A single-use open trough is needed from which a multichannel pipette fills up to twelve tips at once, 2 million a year and as cheaply as possible. It stands on a flat bench within 170 x 95 x 30 mm and holds 50 mL of watery reagent or dilute bleach, at 0 to 60 °C, at least 3 mm below its overflow. Measured from its centre, the outer tips dip at 49.5 mm to each side, in one straight row at 9 mm pitch with ends 1 mm across; they should find the last liquid at one level and may press on the bottom with 3 N. Fingers pinch the long sides with 5 N, leftovers are poured into a bottle, levels of 2.5, 5, 30 and 50 mL must be visible inside, and empty pieces travel nested in hundreds without jamming.

Cheap, thin and made by the million points to one shell thermoformed from 0.9 mm white high-impact polystyrene, which draws down to a mean wall of 0.43 mm.

A stepped V floor keeps small volumes deep and leads them to a round channel. Its level length is 105 mm, against the 100 mm that the tips span. The wall turns over at the rim and comes down as a skirt to a flat flange, which holds the channel's underside 0.7 mm off the bench, so the shell doesn't rock and hard-pressed tips find a stop.

Arched ribs 2 mm deep stiffen the skirt against the pinch. Corner spouts lie 2.8 mm below the rim and 5.9 mm above the 50 mL line. The level lines are low enough for the floor to drain over them.

For nesting, staggered lugs 7.2 mm high carry the next shell, turned half round, before the 6-degree skirts can wedge at 4.1 mm.

CAD program (build123d, mm):

```python
"""Reservoir."""

from math import atan2, cos, degrees, radians, tan
from build123d import *

wall = 0.43  # the mean, once the sheet is drawn to 2.1 times its area
height = 27
flange_length, flange_width, flange_radius = 150, 82, 10
skirt_length, skirt_width, skirt_radius = 134, 66, 5.5  # over the corner buttresses, at the bench
skirt_draft = 6
side_panel, end_panel = 101, 33  # between the buttresses, at the bench
panel_depth, panel_flare = 2, 4
flank = 45  # slope of the edges of panels and ribs
rib_count, rib_pitch = 4, 22.8
rib_width, rib_height, rib_taper = 14.8, 21.6, 3.5
lug_width, lug_height, lug_draft = 7.6, 7.2, 1
lug_inset = 10.6  # from the skirt's corner
lug_proud, lug_reach = 0.8, 2.4  # a short lug out of the skirt's foot, a long lug past the foot of the turned shell
lug_x, lug_y = skirt_length / 2 - lug_inset, skirt_width / 2 - lug_inset
lugs = [pair for side in (-1, 1) for pair in (
    (Pos(side * lug_x, -skirt_width / 2), lug_proud),  # front wall
    (Pos(side * lug_x, skirt_width / 2) * Rot(0, 0, 180), lug_proud + lug_reach),  # rear wall
    (Pos(side * skirt_length / 2, -lug_y) * Rot(0, 0, side * 90), lug_reach))]  # end wall
mouth_length, mouth_width = 119, 49
trough_draft, end_draft = 8, 6
band_z, step_top_z, step_foot_z = 22.6, 12, 8
slope_angle = 50
root_z = 1.9  # where the two floor slopes meet
channel_length, channel_radius = 108, 1.5
bench_gap = 0.7  # under the channel, more than the 0.5 that forming strays
spout_radius, spout_depth = 5.5, 2.8
capacity = 50
marks = ((capacity, 62, 0.15), (30, 80, 0.15), (5, 49, 0.08), (2.5, 49, 0.08))
mark_radius, mark_blend = 0.8, 0.3
rim_blend, edge_blend, foot_blend = 1.2, 1.5, 0.5
lug_nose, lug_blend, lug_root_blend = 0.8, 0.7, 0.6
trough_blend, corner_blend, spout_blend, groove_blend = 3, 2, 2, 0.8
overrun = 4  # features run this far past the faces that trim them


def run(rise, angle):
    """How far a wall at this angle from the upright moves sideways over a rise."""
    return rise * tan(radians(angle))


band_y = mouth_width / 2 - run(height - band_z, trough_draft)
step_top_y = band_y - run(band_z - step_top_z, 90 - slope_angle)
step_foot_y = step_top_y - run(step_top_z - step_foot_z, trough_draft)
section = [(0, root_z), (step_foot_y, step_foot_z), (step_top_y, step_top_z), (band_y, band_z), (mouth_width / 2, height)]


def waterline(ml, dz=0.01):
    """Where this volume stands on the trough's long wall: y, z and the wall's slope there."""
    held = channel_radius**2 * channel_length  # what the channel adds below the V
    for (y0, z0), (y1, z1) in zip(section, section[1:]):
        for k in range(round((z1 - z0) / dz)):
            y, z = y0 + (y1 - y0) * k * dz / (z1 - z0), z0 + k * dz
            held += 2 * y * (mouth_length - 2 * run(height - z, end_draft)) * dz
            if held >= 1000 * ml:
                return y, z, degrees(atan2(z1 - z0, y1 - y0))


def creases(part, low=0.1, high=height + 1):
    """The edges of a body that are still sharp, between two heights."""
    faces = {}
    for face in part.faces():
        for edge in face.edges():
            faces.setdefault(edge, []).append(face)
    shared = [(edge, edge @ 0.5, pair) for edge, pair in faces.items() if len(pair) == 2]
    return ShapeList(edge for edge, at, (a, b) in shared if low < at.Z < high and a.normal_at(at).get_angle(b.normal_at(at)) > 2)


def on_walls(span, turn, places=(0,), lean=skirt_draft, inset=0):
    """Places at the foot of two opposite skirt walls: x along the wall, y up it, z outward."""
    return [Rot(0, 0, turn + side) * Pos(x, -span / 2, 0) * Rot(90 - lean, 0, 0) * Pos(0, 0, -inset) for side in (0, 180) for x in places]


def panel(width):
    """The recess between two buttresses, which widens toward the rim."""
    foot, top = width / 2 - run(overrun, panel_flare), width / 2 + run(height + overrun, panel_flare)
    with BuildPart() as recess:
        with BuildSketch():
            Polygon((-foot, -overrun), (foot, -overrun), (top, height + overrun), (-top, height + overrun), align=None)
        extrude(amount=panel_depth, taper=flank)
    return recess.part.rotate(Axis.Y, 180)


def rib():
    """A tapered rib with a round arch, as high as the panel is deep."""
    radius = (rib_width / 2 - run(rib_height, rib_taper)) / (1 / cos(radians(rib_taper)) - run(1, rib_taper))
    foot = rib_width / 2 + run(overrun, rib_taper)
    spring = Vector(0, rib_height - radius) + Vector(radius, 0).rotate(Axis.Z, rib_taper)
    with BuildPart() as arch:
        with BuildSketch():
            with BuildLine():
                Polyline((-spring.X, spring.Y), (-foot, -overrun), (foot, -overrun), spring)
                ThreePointArc(spring, (0, rib_height), (-spring.X, spring.Y))
            make_face()
        extrude(amount=panel_depth, taper=flank)
    return arch.part


def lug(proud):
    """A flat-topped block, which stands this far out from the foot of the skirt."""
    with BuildPart() as block:
        with BuildSketch(Plane.YZ) as profile:
            Polygon((-proud, 0), (overrun, 0), (overrun, lug_height), (run(lug_height, lug_draft) - proud, lug_height), align=None)
            fillet(profile.vertices().sort_by(Axis.X)[1], lug_nose)
        extrude(amount=lug_width / 2, both=True)
        draft(block.faces().filter_by(Axis.X), Plane.XY, lug_draft)
        fillet(creases(block.part) - block.faces().sort_by(Axis.Y)[-1].edges(), lug_blend)
    return block.part


def groove(length, radius):
    """A round-ended rod along x, for the spouts, the channel and the graduations."""
    with BuildPart() as rod:
        with BuildSketch(Plane.XZ):
            SlotOverall(length, 2 * radius)
            split(bisect_by=Plane.XZ, keep=Keep.BOTTOM)
        revolve(axis=Axis.X)
    return rod.part


def trough():
    """The room for the liquid."""
    side = [*section[1:-1], (mouth_width / 2 + run(overrun, trough_draft), height + overrun)]
    with BuildPart() as room:
        with BuildSketch(Plane.YZ) as profile:
            Polygon(section[0], *side, *[(-y, z) for y, z in reversed(side)], align=None)
            fillet(profile.vertices().filter_by_position(Axis.Y, 0, height), trough_blend)
        extrude(amount=mouth_length / 2, both=True)
        draft(room.faces().filter_by(Axis.X), Plane.XY.offset(height), -end_draft)
        fillet(creases(room.part), corner_blend)
    return room.part


def outer_form():
    """All that lies under the shell's upper face, down to a slab below the flange."""
    with BuildPart() as form:
        # Skirt, with its panels and ribs
        with BuildSketch():
            RectangleRounded(skirt_length, skirt_width, skirt_radius)
        extrude(amount=height, taper=skirt_draft)
        for span, turn, width, count in ((skirt_width, 0, side_panel, rib_count), (skirt_length, 90, end_panel, 1)):
            with Locations(on_walls(span, turn)):
                add(panel(width), mode=Mode.SUBTRACT)
            with Locations(on_walls(span, turn, [(k - (count - 1) / 2) * rib_pitch for k in range(count)], inset=panel_depth)):
                add(rib())
        split(bisect_by=Plane.XY)
        fillet(creases(form.part, high=rib_height), edge_blend)

        # Stacking lugs
        for place, proud in lugs:
            add(place * lug(proud))
        fillet(creases(form.part, high=rib_height), lug_root_blend)

        # Trough, spouts and rim
        add(trough(), mode=Mode.SUBTRACT)
        spout_z = height - spout_depth + spout_radius
        with Locations([Pos(x * mouth_length / 2, y * mouth_width / 2, spout_z) * Rot(0, 0, 45 * x * y) for x in (-1, 1) for y in (-1, 1)]):
            add(groove(5 * spout_radius, spout_radius), mode=Mode.SUBTRACT)
        lips = form.edges(Select.LAST).filter_by(GeomType.LINE).filter_by(lambda edge: abs((edge % 0).X * (edge % 0).Y) > 0.4).group_by(Axis.Z)[-1]
        fillet(lips, spout_blend)
        fillet(creases(form.part), rim_blend)

        # Channel and graduations
        with Locations((0, 0, bench_gap + wall + channel_radius)):
            add(groove(channel_length, channel_radius), mode=Mode.SUBTRACT)
        fillet(creases(form.part), groove_blend)
        for ml, length, relief in marks:
            y, z, slope = waterline(ml)
            with Locations([Rot(0, 0, turn) * Pos(0, y, z) * Rot(slope, 0, 0) * Pos(0, 0, relief - mark_radius) for turn in (0, 180)]):
                add(groove(length, mark_radius))
        fillet(creases(form.part), mark_blend)

        # Flange
        with BuildSketch(Plane.XY.offset(wall)):
            RectangleRounded(flange_length, flange_width, flange_radius)
        extrude(amount=-overrun)
        cut_edge = form.faces().filter_by(Plane.XY).sort_by(Axis.Z)[1].outer_wire().edges()
        fillet(creases(form.part) - cut_edge, foot_blend)
    return form.part


with BuildPart() as reservoir:
    add(outer_form())
    offset(amount=-wall, openings=reservoir.faces().filter_by_position(Axis.Z, -overrun, 0))

result = reservoir.part
```
